Design the fixed core of a tiny outrunner motor that lifts 0.25 N and gives 2 mN m at its peak. Heights count from its mounting face, which sits on a 1.2 mm thick plastic seat with a 3.6 mm hole in its middle and is held by three M1.4 x 3 screws from below on a 6.6 mm circle. The stator, with a 2.84 mm bore, sits from 2.9 to 4.9 mm; its coils hang down to 2.25 mm, and its 0.3 mm solder tongue, with a 3.5 mm hole, lies under them. Two bushings for a 1 mm shaft, 2.02 mm outside and 1.4 mm long with 2.6 x 0.25 mm flanges, go in from either end, and the top of the upper flange must be at 5.35 mm. We need 80,000 a year.

Bearings and stator must share one axis, so the tube, the stator seat and the 2 mm bore are turned in one chucking. The underside, lobes and threads follow on the mill. Aluminium 7075-T6 is light and strong enough for small threads and for a tube wall of 0.4 mm.

The plate is 1.8 mm thick. That takes all of the screw that the seat leaves, 1.3 diameters of thread, and leaves room for the solder tongue under the coils. Three lobes of 1.4 mm radius keep 0.7 mm of metal round each thread, and 1.5 mm fillets run them into the hub.

A 3.4 mm shoulder stops the stator at 2.9 mm. The 2.8 mm tube leaves 0.04 mm for adhesive and ends at 5.1 mm, so that the flange comes to 5.35 mm. The bushings press in by 0.02 mm.

The model, in FreeCAD:

```python
"""Motor base."""

import math
import FreeCAD as App
import Part
from FreeCAD import Vector

SEAT_T = 1.2
MOTOR_PCD = 6.6
MOTOR_THREAD = 1.4
MOTOR_SCREW_L = 3
BASE_LOBE_R, BASE_HUB_R, BASE_FILLET = 1.4, 2.5, 1.5
BASE_T = MOTOR_SCREW_L - SEAT_T  # takes all of the screw that the seat leaves, 1.3 diameters
SHOULDER_D, TUBE_D, TUBE_BORE, TUBE_TOP, LEAD_IN = 3.4, 2.8, 2, 5.1, 0.1
STATOR_Z = 2.9
Z_AXIS = Vector(0, 0, 1)


def turned(profile):
    """A solid of revolution about z, from (radius, z) corners."""
    points = [Vector(r, 0, z) for r, z in profile]
    face = Part.Face(Part.makePolygon(points + points[:1]))
    return face.revolve(Vector(0, 0, 0), Z_AXIS, 360)


def base_outline():
    """Three screw lobes round a hub."""
    # centre of the fillet between the hub and the side of a lobe
    fy = BASE_LOBE_R + BASE_FILLET
    fx = math.sqrt((BASE_HUB_R + BASE_FILLET) ** 2 - fy ** 2)
    a = math.atan2(fy, fx)
    mid = math.radians(135) - a / 2
    mx = fx + BASE_FILLET * math.cos(mid)
    my = fy - BASE_FILLET * math.sin(mid)
    hx, hy = BASE_HUB_R * math.cos(a), BASE_HUB_R * math.sin(a)
    cx = MOTOR_PCD / 2

    next_lobe = math.radians(120) - a
    hub_mid = Vector(BASE_HUB_R * math.cos(math.radians(60)), BASE_HUB_R * math.sin(math.radians(60)), 0)
    hub_end = Vector(BASE_HUB_R * math.cos(next_lobe), BASE_HUB_R * math.sin(next_lobe), 0)

    lobe = [
        Part.Arc(Vector(hx, -hy, 0), Vector(mx, -my, 0), Vector(fx, -BASE_LOBE_R, 0)),
        Part.LineSegment(Vector(fx, -BASE_LOBE_R, 0), Vector(cx, -BASE_LOBE_R, 0)),
        Part.Arc(Vector(cx, -BASE_LOBE_R, 0), Vector(cx + BASE_LOBE_R, 0, 0), Vector(cx, BASE_LOBE_R, 0)),
        Part.LineSegment(Vector(cx, BASE_LOBE_R, 0), Vector(fx, BASE_LOBE_R, 0)),
        Part.Arc(Vector(fx, BASE_LOBE_R, 0), Vector(mx, my, 0), Vector(hx, hy, 0)),
        Part.Arc(Vector(hx, hy, 0), hub_mid, hub_end),
    ]
    edges = []
    for angle in (0, 120, 240):
        edges += [c.toShape().rotated(Vector(0, 0, 0), Z_AXIS, angle) for c in lobe]
    return Part.Face(Part.Wire(edges))


base = base_outline().extrude(Vector(0, 0, BASE_T))
base = base.fuse(turned([(0, BASE_T), (SHOULDER_D / 2, BASE_T), (SHOULDER_D / 2, STATOR_Z), (TUBE_D / 2, STATOR_Z), (TUBE_D / 2, TUBE_TOP - LEAD_IN), (TUBE_D / 2 - LEAD_IN, TUBE_TOP), (0, TUBE_TOP)])).removeSplitter()
base = base.cut(Part.makeCylinder(TUBE_BORE / 2, TUBE_TOP))
for angle in (0, 120, 240):
    hole = Part.makeCylinder(MOTOR_THREAD / 2, BASE_T, Vector(MOTOR_PCD / 2, 0, 0))
    base = base.cut(hole.rotated(Vector(0, 0, 0), Z_AXIS, angle))

result = base.removeSplitter()
Part.show(result)
```
